An oil diffusion pump hangs from the ring at its top, which bolts up to the plant's valve. Depths are measured down from the ring's upper face.
- Above: an ISO-F 400 flange, drawn up metal to metal by sixteen M12 bolts on Ø480 that straddle the centre lines. A 410 × 8 mm O-ring seals the joint; there is no centring ring.
- Below: a rolled stainless body tube, 400 mm bore and 406 mm outside, ends 14 mm down. A thin stainless cover, Ø450 at its top edge, ends 24 mm down.
- Nothing may narrow the 400 mm bore.
- Ø24 washers and nuts go underneath, outside the cover.
- Load: 113 kg of pump, plus 0.79 kN upward from a bellows 440 mm off the axis.
- Leak-tight at 10⁻⁷ mbar, in oil vapour.
- 200 a year.

The joint above fixes the bolts and the bore, so what remains is the seal and the seat for the tube. I turn the ring from stainless 304 plate, which welds to the stainless tube and cover.

The tube enters a Ø407.5 socket, 10 mm deep. That leaves 0.75 mm a side, because a rolled tube is never quite round. The groove runs from Ø410 to Ø430 and is 6 mm deep. It squeezes the 8 mm cord by 25%, and the cord's 50 mm² fits in the groove's 60 mm².

At Ø510 the rim reaches 3 mm beyond the washers, so they seat fully. Weight and bellows together put (1,110 − 790) / 16 + 4 × 348 / (16 × 0.48) = 201 N on the worst bolt, which is little for an M12.

Welding pulls the ring out of true. The seal face, groove and bolt holes are therefore cut afterwards.

The model, in OpenSCAD:

```openscad
// Inlet flange. Its underside is at z = 0, and its upper face, from which the depths are measured, at z = 24.

$fn = 360;
eps = 0.01;

BORE = 400;
WALL = 3;
BODY_D = BORE + 2 * WALL;  // a wall that bears vacuum and welds
SHELL_PLAY = 1.5;
INLET_D = 510;
INLET_T = 24;
INLET_BOLTS = [16, 14, 480];  // count, hole and circle, for M12
INLET_GROOVE = [410, 430, 6];  // inside, outside, depth
INLET_SOCKET = 10;

module ring(bore, d, length) {
    linear_extrude(length)
        difference() {
            circle(d = d);
            circle(d = bore);
        }
}

// The holes straddle the centre lines.
module bolt_places(count, circle) {
    for (k = [0 : count - 1])
        rotate((k + 0.5) * 360 / count)
            translate([circle / 2, 0, 0])
                children();
}

d = INLET_D;
t = INLET_T;
bore = BORE;
seat = BODY_D + SHELL_PLAY;
socket = INLET_SOCKET;
groove = INLET_GROOVE;
bolts = INLET_BOLTS;

count = bolts[0];
hole = bolts[1];
circle = bolts[2];

difference() {
    ring(bore, d, t);
    translate([0, 0, -eps])
        cylinder(d = seat, h = socket + eps);
    translate([0, 0, t - groove[2]])
        ring(groove[0], groove[1], groove[2] + eps);
    bolt_places(count, circle)
        translate([0, 0, -eps])
            cylinder(d = hole, h = t + 2 * eps);
}
```
